The pivots of a wooden claw kit use flat pins. At both ends of every pin something has to keep the pin and its bushes from working out, and this part does that.

- The pin's end is 4.5 x 3 mm and takes this part over its last 3 mm. Nine of the eleven pins have a shoulder there.
- On those nine a round bush, 9.5 mm in diameter, lies in a 9.8 mm hole directly behind this part. It must not escape.
- The closest pivots leave 7 mm of free radius around the pin's axis.
- There is no working load along the pin, only shaking and handling.
- A builder presses it on with the fingers, without glue, and can pull it off to replace a pin.

A claw has eleven such pins, so 33,000 are needed each year.

A washer with a gripping slot is enough, and at 33,000 a year it should come out of leftover sheet. It is laser-cut from 3 mm plywood, so the pin's end finishes flush.

A hexagon 10 mm across flats reaches 5.0 mm from the axis at its narrowest. The hole behind it has a radius of 4.9 mm, so the bush is shut in all round. The corners reach 5.8 mm, inside the 7 mm that is free, and flat sides are easier than a round edge to hold when pulling the part off.

The mortise's walls bow inward, leaving 4.2 mm between the crests at its ends for a 4.5 mm pin. The pin crushes the crests, and that holds the part without glue. The slot's long axis points at two corners, which leaves about 3.5 mm of wood at the middle of its ends and sides, and 2.2 mm at the thinnest place, off the mortise's corners.

The part in FreeCAD (millimetres):

```python
"""Hexagon."""

import math

import FreeCAD as App
import Part
from FreeCAD import Vector

SHEET = 3
GRIP = 0.3  # the crests at the mortise's ends stand this much closer than the pin is wide
SNUG = 0.1  # the crests at its sides stand this much closer than the sheet is thick
EASE = 0.1  # free at a mortise's corners
PIN_W, HEX_FLATS = 4.5, 10


def mortise(length):
    """For a tenon of that width, along x: four walls that bow inward."""
    x, y, end, side = (length + EASE) / 2, (SHEET + EASE) / 2, (length - GRIP) / 2, (SHEET - SNUG) / 2
    rim = [(x, -y), (end, 0), (x, y), (0, side), (-x, y), (-end, 0), (-x, -y), (0, -side), (x, -y)]
    points = [Vector(px, py, 0) for px, py in rim]
    return Part.Face(Part.Wire([Part.Arc(*points[k : k + 3]).toShape() for k in (0, 2, 4, 6)]))


radius = HEX_FLATS / 2 / math.cos(math.pi / 6)
corners = [Vector(radius * math.cos(k * math.pi / 3), radius * math.sin(k * math.pi / 3), 0) for k in range(6)]
hexagon = Part.Face(Part.makePolygon(corners + corners[:1])).extrude(Vector(0, 0, SHEET))
hexagon = hexagon.cut(mortise(PIN_W).extrude(Vector(0, 0, SHEET)))

result = hexagon
Part.show(result)
```
